- Four of these hold two drive plates apart on a travelling carriage; a belt runs between the plates.
- Plates: aluminium, 12.7 mm thick, inner faces 44.45 mm apart. Each may be recessed up to 2 mm to locate the posts.
- Post centres: 132 mm either side of the drive's middle, in two rows 139 mm apart.
- The rear row's centres are 17.5 mm from the belt's tooth tips, which move past at up to 1.5 m/s.
- An M8 screw passes down through the upper plate and each post into the lower plate.
- Load: the belt pulls the upper plate sideways with up to 2.6 kN, reversing, shared by the four.
- 48 a year, indoors.

Each post takes 2.6 / 4 = 0.65 kN sideways. Held at both ends over 44.45 mm, that is 14 N m of bending. In 25.4 mm aluminium bar with a 9 mm hole it makes about 9 MPa, so strength doesn't set the diameter. A broad, square seat does, because it keeps the plates from racking. The rear posts still clear the belt by 4.8 mm.

The length is 48.45 mm, so 2 mm at each end sits in a recess in the plate. The recesses take the side load, and the M8 screw only clamps. They also hold all four posts upright while the upper plate is lowered on.

It is turned from bright 6061 bar: two faces, one through hole and 0.5 mm chamfers that lead into the recesses. The posts need no threads and fit either way up. They are anodised.

The model, in CadQuery:

```python
"""Drive post."""

import cadquery as cq

CLEAR = {4: 4.8, 5: 5.5, 6: 6.6, 8: 9, 10: 11, 12: 13.5}
DRIVE_POST_D = 25.4
DRIVE_POST_L = 44.45
POST_SEAT = 2
d = DRIVE_POST_D
length = DRIVE_POST_L + 2 * POST_SEAT

result = (
    cq.Workplane("XY")
    .circle(d / 2)
    .extrude(length)
    .edges("%CIRCLE")
    .chamfer(0.5)
    .faces(">Z")
    .workplane(origin=(0, 0, length))
    .hole(CLEAR[8])
)
```
